The bow of an uncrewed survey boat has two tall, nearly flat sides of ASA, 18 mm thick, and this part keeps the sea from pressing them together at mid height. Measured aft from where the doubled sides begin, the inside width is about 133 mm at 0, 322 mm at 760 and 420 mm at 1,200; a bulkhead stands at 1,220. At 14 knots each side pushes inward with 10 N per mm of length. A long key must also pass down through the part on the centreline, from a hand hole in that bulkhead 500 mm above it to a screw 100 mm below it and 100 mm ahead of the sides' beginning. The bay is damp and is reached only by that hand hole; ten are needed a year.

The part has to prop two sides apart and still let a key through, which asks for a ladder and not a plate. I cut it from 20 mm ASA sheet: it bonds to the ASA sides and grows with them in the sun, and a cut outline follows their curve without a tool.

Two rails, 45 wide, lie along the sides, joined by five rungs of 40. The four windows are 250 long. As a clamped beam between rungs a rail sees 10 x 250² / 12 = 52,000 N mm, over 6,750 mm³: 7.7 MPa, under the 10 I allow ASA for lasting load. A rung takes 10 x 290 = 2.9 kN, or 3.6 MPa. The longest, about 330 clear, buckles at 4.8 kN with hinged ends.

The key's line crosses in the foremost window. Corners of 15 keep the windows from starting cracks. The frame stops 20 short of the bulkhead, so its length needs no fitting.

CAD program (build123d, mm):

```python
"""First frame. x runs aft from the boat's bow tip, and the doubled sides begin at x = 740. The part is drawn with its underside at z = 0; in the hull's heights, which the constants use, that lies at BOW_FRAME_Z."""

import math
from bisect import bisect
from build123d import *

LENGTH = 7700
SHEER = 2370  # joint of hull and deck
HULL_WALL = 9.5
BOND, BUTT = 0.12, 0.16  # glue lines of toughened methacrylate: on a face, and between two trimmed edges
HULL_LINES = [
    (560, 66, 1553, 2393, 0.80, 0.09),
    (1000, 133, 1551, 2538, 0.70, 0.16),
    (1500, 203, 1550, 2634, 0.63, 0.25),
    (2500, 315, 1551, 2724, 0.58, 0.38),
    (3730, 392, 1564, 2782, 0.58, 0.42),
    (5000, 410, 1642, 2792, 0.66, 0.34),
    (6000, 385, 1735, 2754, 0.74, 0.26),
    (7000, 320, 1840, 2606, 0.80, 0.20),
    (7760, 249, 1920, 2421, 0.82, 0.18),
]
HULL_FLARE = 2.5
DECK_SHAPE = (0.72, 0.30, 9)  # flatness of the crown, height of the shoulder, tumblehome
BULKHEAD, TRANSOM = 20, 20
BOW_BULKHEAD, KEEL_BULKHEAD, ENGINE_BULKHEAD, AFT_BULKHEAD, STEERING_BULKHEAD = 1960, 3110, 4402, 5630, 6700
LAP_SHEET = 8.5
LAP_BAYS = {"bow": (740, BOW_BULKHEAD), "tank": (BOW_BULKHEAD + BULKHEAD, KEEL_BULKHEAD), "keel": (KEEL_BULKHEAD + BULKHEAD, ENGINE_BULKHEAD), "engine": (ENGINE_BULKHEAD + BULKHEAD, AFT_BULKHEAD),
            "battery": (AFT_BULKHEAD + BULKHEAD, STEERING_BULKHEAD), "steering": (STEERING_BULKHEAD + BULKHEAD, LENGTH - TRANSOM)}
FRAME_SHEET = 20
BOW_FRAME_Z = 2000
BOW_FRAME = (45, 40, 4, 15)


def fair(rows):
    """The batten through rows of (x, sizes ...): a function that gives the sizes at any x."""
    xs, n = [r[0] for r in rows], len(rows)
    steps = [b - a for a, b in zip(xs, xs[1:])]
    columns = []
    for ys in list(zip(*rows))[1:]:
        pivot, load, bend = [1.0] * n, [0.0] * n, [0.0] * n
        for i in range(1, n - 1):
            share = steps[i - 1] / pivot[i - 1] if i > 1 else 0
            pivot[i] = 2 * (steps[i - 1] + steps[i]) - share * steps[i - 1]
            load[i] = 6 * ((ys[i + 1] - ys[i]) / steps[i] - (ys[i] - ys[i - 1]) / steps[i - 1]) - share * load[i - 1]
        for i in range(n - 2, 0, -1):
            bend[i] = (load[i] - steps[i] * bend[i + 1]) / pivot[i]
        columns.append((ys, bend))

    def sizes(x):
        i = min(max(bisect(xs, x) - 1, 0), n - 2)
        b = (x - xs[i]) / steps[i]
        a = 1 - b
        return [a * ys[i] + b * ys[i + 1] + ((a**3 - a) * m[i] + (b**3 - b) * m[i + 1]) * steps[i] ** 2 / 6 for ys, m in columns]

    return sizes


def root(error, low, high):
    """Where error changes its sign between low and high."""
    rising = error(high) > error(low)
    for _ in range(40):
        middle = (low + high) / 2
        low, high = (low, middle) if (error(middle) > 0) == rising else (middle, high)
    return (low + high) / 2


def quarter_poles(x, half, joint, apex, flat, full, lean):
    """The Bezier poles of a starboard quarter section, from the centre line at height apex to the joint, half out."""
    rise = joint - apex
    shoulder = half - math.tan(math.radians(lean)) * (1 - full) * min(abs(rise), 4 * half)
    return [(x, 0, apex), (x, flat * half, apex), (x, shoulder, apex + full * rise), (x, half, joint)]


def quarter(x, t, *sizes):
    """The point of that section at t, from 0 to 1."""
    weights = ((1 - t) ** 3, 3 * t * (1 - t) ** 2, 3 * t * t * (1 - t), t**3)
    return Vector(*(sum(w * c for w, c in zip(weights, column)) for column in zip(*quarter_poles(x, *sizes))))


def outward(surface, x, t):
    """The outer normal of a skin."""
    normal = (surface(x + 0.01, t) - surface(x - 0.01, t)).cross(surface(x, t + 1e-4) - surface(x, t - 1e-4)).normalized()
    normal = Vector(normal.X, normal.Y if t else 0, normal.Z).normalized()
    return normal if surface(x, 0).Z > surface(x, 1).Z else -normal


def beneath(surface, x, t, depth):
    """The point of station x that lies depth under a skin, square to it."""
    station = x
    for _ in range(12 if depth else 1):
        point = surface(station, t) - outward(surface, station, t) * depth
        if abs(point.X - x) < 1e-4:
            break
        station = max(station + x - point.X, 0.02)
    return Vector(x, point.Y if t else 0, point.Z)


def port(point):
    return Vector(point.X, -point.Y, point.Z)


hull_lines = fair(HULL_LINES)


def hull_skin(x, t):
    half, keel, _, flat, full = hull_lines(x)
    return quarter(x, t, half, SHEER, keel, flat, full, HULL_FLARE)


def deck_skin(x, t):
    half, _, crown, _, _ = hull_lines(x)
    return quarter(x, t, half, SHEER, crown, *DECK_SHAPE)


def half_width(x, z, depth, surface=None):
    """How far out the room reaches at that place."""
    surface = surface or (hull_skin if z <= SHEER else deck_skin)
    return beneath(surface, x, root(lambda t: beneath(surface, x, t, depth).Z - z, 0, 1.05), depth).Y


def rounded(points, radius):
    """A polygon with round corners."""
    face = Face(Wire.make_polygon([Vector(*p) for p in points]))
    face = face if face.normal_at().Z > 0 else -face
    return face.fillet_2d(radius, face.vertices()) if radius else face


(rail, rung, count, corner), x0, x1 = BOW_FRAME, LAP_BAYS["bow"][0], BOW_BULKHEAD - FRAME_SHEET
edge = lambda x: half_width(x, BOW_FRAME_Z, HULL_WALL + BUTT + LAP_SHEET + BOND / 2)
side = [Vector(x, edge(x)) for x in (x0 + (x1 - x0) * k / 16 for k in range(17))]
pitch = (x1 - x0 - rung) / count
windows = [(x0 + k * pitch + rung, x0 + (k + 1) * pitch) for k in range(count)]
with BuildPart() as frame:
    with BuildSketch():
        with BuildLine():
            starboard, port_side = Spline(side), Spline([port(point) for point in side])
            Line(starboard @ 0, port_side @ 0)
            Line(starboard @ 1, port_side @ 1)
        make_face()
        add([rounded([(x, way * max(edge(x) - rail, corner + 1)) for x, way in ((fore, -1), (aft, -1), (aft, 1), (fore, 1))], corner) for fore, aft in windows], mode=Mode.SUBTRACT)
    extrude(amount=FRAME_SHEET, dir=(0, 0, 1))

result = frame.part
```
